A sealed motor pod, 2 m under water, needs a lid that lets an LED ring shine upward and holds a pump motor upright. Heights are from the housing's joint face, which has a 120.6 mm bore, an O-ring of 124 mm inside diameter and eight screws at 72 mm radius. The lid hangs from four bosses at 81 mm radius, on the diagonals, that end at +3 mm. Under it go a light board, its top at +0.6 mm, on four screws at 43 mm radius, and a motor mount, its flange's top at +1 mm, on three at 30.5 mm. The motor's face is at +19 mm, with a 13 mm pilot and a 3.175 mm shaft. The shaft seal measures 9.525 x 3.175 mm. Pool water flows over the lid to an impeller at +38.5 mm, whose blade gap shrinks if the lid sags. Pressure is 0.2 bar; 30,000 a year.

The lid must be a window, a pressure wall and the motor's seat, so it is moulded in clear polycarbonate. One core forms the motor's pilot and the seal's seat in line, which keeps the shaft central in its seal.

The flange is 3 mm thick and eight-sided, with ears for the four hanging screws. A spigot enters the housing's bore with 0.25 mm of play.

The roof is 2.5 mm thick and only 11 mm above the joint, which leaves height for the water on its way to the pump. As a plain disc of 60 mm radius it would see between 0.75 and 1.27 x 0.02 x 60² / 2.5² = 9 and 15 MPa, depending on how firmly its edge is held. A central tower, 48 mm across, houses the motor's end and stiffens the middle.

All screws from inside end in blind bosses, so none pierces the wall. Their pilot holes are 2.5 mm, to spare the polycarbonate.

CAD program (build123d, mm):

```python
"""Pod lid. Clear, so that the lights shine through it. z = 0 is the pool's floor; the housing's joint face is at z = 95."""

import math
from build123d import *

WALL = 2.5
DRAFT, PIN_DRAFT = 0.7, 0.55  # degrees: on ribs and bosses, and on core pins and long faces
CORNER_R, ROOT_R = WALL / 2, 0.6  # inside corners between walls, and at the roots of ribs and bosses
PILOT_D, CLEAR_D, BOSS_D = 2.3, 3.3, 6.5  # for 2.9 mm thread-forming screws
PC_PILOT_D = 2.5  # wider in polycarbonate, which cracks under lasting hoop stress
QUARTERS = (0, 90, 180, 270)  # the light board's screws
DIAGONALS = (45, 135, 225, 315)  # ears for the hanging screws
HANGER_AT = 81
POD_UPPER_R = 62.8
POD_TOP_Z = 95
POD_SCREW_AT = 72
POD_SCREWS = 8
LID_T, LID_Z, TOWER_R, TOWER_Z = 3, 106, 24.2, 119.5
BOARD_T = 1.6
LIGHT_Z = 94
LIGHT_SCREW_AT = 43
MOTOR_PILOT_D = 13
SHAFT_D = 3.175
SEAL_D, SEAL_H, SEAL_Z = 9.525, 3.175, 119  # lip seal 1/8 x 3/8 x 1/8 inch
MOUNT_Z, PUMP_SCREW_AT = 94, 30.5
MOUNT_ANGLES = (90, 210, 330)
CUT = Mode.SUBTRACT


def lean(height, angle=DRAFT):
    return abs(height) * math.tan(math.radians(angle))


def polar(radius, angle):
    return radius * math.cos(math.radians(angle)), radius * math.sin(math.radians(angle))


def around(angles, radius=0):
    return Locations(*[Rot(0, 0, a) * Pos(radius, 0) for a in angles])


def outline(*corners):
    """A face through corners (x, y) or (x, y, radius)."""
    points, runs = [Vector(c[:2]) for c in corners], []
    for k, corner in enumerate(corners):
        at = points[k]
        back, on = (points[k - 1] - at).normalized(), (points[(k + 1) % len(points)] - at).normalized()
        radius, half = corner[2] if len(corner) > 2 else 0, math.radians(back.get_angle(on)) / 2
        run = radius / math.tan(half)
        runs.append((at + back * run, at + (back + on).normalized() * (radius / math.sin(half) - radius), at + on * run) if radius else (at,))
    edges = []
    for run, following in zip(runs, runs[1:] + runs[:1]):
        edges += [Edge.make_three_point_arc(*run)] if len(run) > 1 else []
        edges += [Edge.make_line(run[-1], following[0])] if (following[0] - run[-1]).length > 1e-6 else []
    return Face(Wire(edges))


def belt(circles, grow=0):
    """A face whose edge runs anticlockwise round circles (x, y, radius); a negative radius is a hollow bend."""
    pairs, normals, edges = list(zip(circles, circles[1:] + circles[:1])), [], []
    for (x, y, r), (u, v, s) in pairs:
        share = (r - s) / math.hypot(u - x, v - y)
        normals.append(math.degrees(math.atan2(v - y, u - x) - math.acos(round(share) if abs(share) > 1 - 1e-9 else share)))
    for k, ((x, y, r), (u, v, s)) in enumerate(pairs):
        sweep = (normals[k] - normals[k - 1]) % 360 - 360 * (r < 0)
        arc = [Vector(x, y) + Vector(polar(r + grow, normals[k - 1] + sweep * t)) for t in (0, 0.5, 1)]
        following = Vector(u, v) + Vector(polar(s + grow, normals[k]))
        edges.append(Edge.make_three_point_arc(*arc))
        edges += [Edge.make_line(arc[2], following)] if (following - arc[2]).length > 1e-4 else []
    return Face(Wire(edges))


def turn(*corners, mode=Mode.ADD):
    """Feature: a half section (radius, height[, corner radius]) revolved about z, at each current place."""
    add(Solid.revolve(Plane.XZ * outline(*corners), 360, Axis.Z), mode=mode)


def boss(d, root, tip, mode=Mode.ADD, angle=DRAFT):
    """Feature: a round boss or cored hole, d across at its tip and drafted from its root."""
    turn((0, root), (d / 2 + lean(tip - root, angle), root), (d / 2, tip), (0, tip), mode=mode)


def bore(d, mouth, end, lead=0.4, angle=0):
    """Feature: a hole with a lead-in at its mouth, d across at its end."""
    r = d / 2 + lean(end - mouth, angle)
    turn((0, mouth), (r + lead, mouth), (r, mouth + math.copysign(lead, end - mouth)), (d / 2, end), (0, end), mode=CUT)


def pilot(mouth, end, d=PILOT_D):
    """Feature: the cored hole for a thread-forming screw, to size in the middle of the thread."""
    bore(d - 2 * lean(abs(end - mouth) - 4, PIN_DRAFT), mouth, end, angle=PIN_DRAFT)


def corners(body, inside=True):
    """The sharp edges of a body: its inside corners, or else its outside ones."""
    sides = {}
    for face in body.faces():
        for edge in face.edges():
            sides.setdefault(edge, []).append(face)
    bend = lambda edge, first, second: first.normal_at(edge @ 0.5).cross(second.normal_at(edge @ 0.5)).dot(edge % 0.5)
    return ShapeList(edge for edge, faces in sides.items() if len(faces) == 2 and bend(edge, *faces) * (-1 if inside else 1) > 0.2)


def level(z):
    """A filter for the edges that lie in the plane at height z."""
    return lambda edge: all(abs((edge @ t).Z - z) < 0.001 for t in (0, 0.4, 1))


POD_CORNERS = [360 * k / POD_SCREWS for k in range(POD_SCREWS)]
OCTAGON = [(*polar(POD_SCREW_AT, a), 2.5) for a in POD_CORNERS]

top, under, pilot_r = POD_TOP_Z + LID_T, LID_Z - WALL, POD_UPPER_R - WALL - 0.25
with BuildPart() as lid:
    with BuildSketch(Plane.XY.offset(POD_TOP_Z)):
        add(belt(OCTAGON, 0.2))
        with around(POD_CORNERS, POD_SCREW_AT):
            Circle(4)
        with around(DIAGONALS, (HANGER_AT + POD_SCREW_AT) / 2):
            SlotCenterToCenter(HANGER_AT - POD_SCREW_AT, 9)
        with around(POD_CORNERS, POD_SCREW_AT):
            Circle(CLEAR_D / 2, mode=CUT)
        with around(DIAGONALS, HANGER_AT):
            Circle(CLEAR_D / 2, mode=CUT)
    extrude(amount=LID_T)
    # pilot, roof, motor tower and seal boss
    turn((0, POD_TOP_Z - 2.5), (pilot_r - 0.5, POD_TOP_Z - 2.5), (pilot_r, POD_TOP_Z - 2), (pilot_r, POD_TOP_Z, ROOT_R), (pilot_r + 3, POD_TOP_Z), (pilot_r + 3, top), (pilot_r + 0.4, top, CORNER_R), (pilot_r + 0.1, LID_Z, 3.5), (TOWER_R + 0.2, LID_Z, 1), (TOWER_R, TOWER_Z, 3), (9.5, TOWER_Z, CORNER_R), (7, SEAL_Z + SEAL_H + 1.5, 1), (0, SEAL_Z + SEAL_H + 1.5))
    turn((0, POD_TOP_Z - 2.5), (pilot_r - 2.1, POD_TOP_Z - 2.5), (pilot_r - 2.3, under, 1), (TOWER_R - WALL + 0.2, under, 1), (TOWER_R - WALL, TOWER_Z - WALL, 0.5), (0, TOWER_Z - WALL), mode=CUT)
    bore(MOTOR_PILOT_D + 0.1, TOWER_Z - WALL, SEAL_Z)
    bore(SEAL_D, SEAL_Z, SEAL_Z + SEAL_H)
    boss(SHAFT_D + 1.3, SEAL_Z + SEAL_H + 1.5, SEAL_Z, CUT, 0)
    # blind bosses for motor mount and light board
    with around(MOUNT_ANGLES, PUMP_SCREW_AT):
        boss(BOSS_D, under, MOUNT_Z + 2)
        pilot(MOUNT_Z + 2, under + 0.7, PC_PILOT_D)
    with around(QUARTERS, LIGHT_SCREW_AT):
        boss(BOSS_D, under, LIGHT_Z + BOARD_T)
        pilot(LIGHT_Z + BOARD_T, under + 0.7, PC_PILOT_D)
    fillet(corners(lid).filter_by(level(under)), ROOT_R)

result = lid.part
```
